The outer end of a mower's sprocket shaft runs in a sealed self-aligning ball bearing, 52 mm outside and 18 mm wide, which needs a housing on the inner face of an upright 5 mm steel bracket. From that face (datum) the bearing lies between 9 and 27 mm, a 32 mm washer and a 17.5 mm bolt head on the shaft's end fill the space down to the bracket, where the head reaches 0.5 mm into a 20 mm hole on the shaft's axis, and the sprocket's turning hub begins at 28 mm. The gearbox at the other end fixes the shaft endwise, so the bearing must be free to shift a little; it takes about 1,000 N across the shaft at peak drive, plus the track's tension, among mud and grass, and 800 are needed a year.

If the housing gripped the bearing endwise, it would fight the gearbox over where the shaft sits. So the bore is a sliding fit, 52 mm H7, and its shoulder stands 5 mm beyond the bearing. The outer ring can float but cannot leave.

The shoulder's 46 mm opening passes the 32 mm washer and the bolt head freely.

The cup is 26 mm long. It covers 17 of the bearing's 18 mm and stays 2 mm clear of the hub. The wall is 10 mm thick, to keep the bore round under load and give the weld something solid.

It is turned from S235 hollow bar, which welds well to the bracket. Welding would pull a finished bore out of round, so the seat is bored to size afterwards, square to the bracket. A 1 mm chamfer leads the bearing in. The outside is powder coated and the seat is masked.

The part in CadQuery (millimetres):

```python
"""Bearing cup."""

import cadquery as cq

SHAFT_BEARING = (25, 52, 18)
CUP_D = 72
CUP_L = 26
CUP_STOP_D = 46
CUP_FLOOR = 4
CUP_BORE = SHAFT_BEARING[1] + 0.01  # H7: the outer ring floats along it, and the reducer locates the shaft

cup = (
    cq.Workplane("XY")
    .circle(CUP_D / 2)
    .circle(CUP_STOP_D / 2)
    .extrude(CUP_L)
    .faces(">Z")
    .workplane(origin=(0, 0, CUP_L))
    .hole(CUP_BORE, CUP_L - CUP_FLOOR)
    .faces(">Z")
    .edges()
    .chamfer(1)
)

result = cup
```
